A gripper for bottle necks has two fingers that stay parallel as they close. Design one that serves on both sides; four are needed a year. Datum: the finger's inner pivot, x toward the tip, y away from the other finger.

- Pivots at y = 0 and y = 10 mm: 2.5 mm rivets in 2.6 mm holes.
- At each pivot two links, 3 mm thick with round ends 7.6 mm wide, lie one above the other with 3.4 mm between them. The stack is 9.4 mm high. The links come from behind and swing through 50°.
- A rubber pad, 40 x 9.4 x 3 mm, is glued on.
- On a 26 mm neck, whose centre is then 21 mm ahead of the pivot, the pivot stands 20.1 mm from the gripper's middle plane.
- Thin things should be pinched at the tips, in spite of the pivots' play.
- Pad force up to 21 N, on something 64 mm wide.

Play is the main problem. A tenth of a millimetre at both ends of each link, over pivots only 10 mm apart, lets the finger tilt by about a degree, and the tips would gape. I therefore slope the pad's face by 2° toward the other finger. The tips meet first, and the pads come flatter as the play is taken up.

At the pivots the finger is a heel 3 mm thick, which slips between the links with 0.2 mm on each side. From x = 4.5 mm, just clear of their round ends, it grows to the full 9.4 mm and backs the pad to its tip at 42 mm. Behind that the pad overhangs by 2.5 mm, with only the heel at its back, and clears the links by 0.4 mm.

It is deep near the pivots and steps down to a slim tip, about 6 mm across. With all 21 N at the very end, the step sees 21 x 11 / 49 = 5 N/mm², and the thin heel, across its rivet holes, 21 x 42 / 110 = 8 N/mm². PA12, sintered from powder, carries both and forms the stepped heel without supports.

The shape is the same above and below its middle plane, so turned over it fits the other side. A shallow groove runs along the back.

CAD program (FreeCAD, mm):

```python
"""Finger. About its inner pivot, with the pad toward -y; turned over, it serves the other side."""

import math
import FreeCAD as App
import Part
from FreeCAD import Vector

LAYER = 3
LAYER_GAP = 0.2
STACK = 3 * LAYER + 2 * LAYER_GAP
PIVOT_X, PIVOT_Y, LINK_W = 80, (18, 28), 7.6
GRIP_LINK_L = 40
GRIP_ANGLE = 3
RIVET_HOLE = 2.6
TOE_IN = 2  # the pads meet at their tips, and come flatter as the pivots' play is taken up
FINGER_L = 42
FINGER_TIP_W = 6
PAD_T = 3
FINGER_GROOVE, FINGER_GROOVE_X, FINGER_GROOVE_DEPTH = (14, 3), 18, 2
NECK_D = 26
PAD_SQUEEZE = 0.3
BOTTLE_X = 141


def polar(r, angle):
    return r * math.cos(math.radians(angle)), r * math.sin(math.radians(angle))


def finger_face(x):
    """From a finger's inner pivot to the face that carries its pad, x along the finger."""
    return KNUCKLE.y - (NECK_D / 2 - PAD_SQUEEZE + PAD_T) + (KNUCKLE.x + x - BOTTLE_X) * math.tan(math.radians(TOE_IN))


KNUCKLE = Vector(PIVOT_X, PIVOT_Y[0], 0) + Vector(*polar(GRIP_LINK_L, GRIP_ANGLE), 0)  # a finger's inner pivot

span, root = PIVOT_Y[1] - PIVOT_Y[0], LINK_W / 2 + 0.7
heel, tip = -finger_face(root), -finger_face(FINGER_L)

outline = [(root, heel), (FINGER_L, tip), (FINGER_L, tip + FINGER_TIP_W), (FINGER_L - 11, tip + FINGER_TIP_W),
           (FINGER_L - 13, span - 3), (root + 5, span - 1), (root, span + 2), (root, heel)]
body = Part.Face(Part.makePolygon([Vector(x, y, -STACK / 2) for x, y in outline])).extrude(Vector(0, 0, STACK))

# heel between the links
r, z = LINK_W / 2, -LAYER / 2
slope = (r - 2) / root
shoulder_x = 2 * r * slope / (1 + slope ** 2)  # where the sloping top runs into the round end
bottom = Vector(0, -r, z)
low, high = Vector(root, heel, z), Vector(root, span + 2, z)
shoulder = Vector(shoulder_x, span + r - slope * shoulder_x, z)
back_high, back_low = Vector(-r, span, z), Vector(-r, 0, z)
diagonal = r * math.sqrt(0.5)
link = Part.Face(Part.Wire([
    Part.LineSegment(bottom, low).toShape(),
    Part.LineSegment(low, high).toShape(),
    Part.LineSegment(high, shoulder).toShape(),
    Part.Arc(shoulder, Vector(0, span + r, z), back_high).toShape(),
    Part.LineSegment(back_high, back_low).toShape(),
    Part.Arc(back_low, Vector(-diagonal, -diagonal, z), bottom).toShape(),
])).extrude(Vector(0, 0, LAYER))
for y in (0, span):
    link = link.cut(Part.makeCylinder(RIVET_HOLE / 2, LAYER + 2, Vector(0, y, z - 1)))

finger = body.fuse(link).removeSplitter()

# groove along its back
groove_l, groove_w = FINGER_GROOVE
floor = span - FINGER_GROOVE_DEPTH - 2
x1 = FINGER_GROOVE_X - (groove_l - groove_w) / 2
x2 = FINGER_GROOVE_X + (groove_l - groove_w) / 2
h = groove_w / 2
groove = Part.Face(Part.Wire([
    Part.LineSegment(Vector(x1, floor, -h), Vector(x2, floor, -h)).toShape(),
    Part.Arc(Vector(x2, floor, -h), Vector(x2 + h, floor, 0), Vector(x2, floor, h)).toShape(),
    Part.LineSegment(Vector(x2, floor, h), Vector(x1, floor, h)).toShape(),
    Part.Arc(Vector(x1, floor, h), Vector(x1 - h, floor, 0), Vector(x1, floor, -h)).toShape(),
])).extrude(Vector(0, span, 0))

result = finger.cut(groove)
Part.show(result)
```
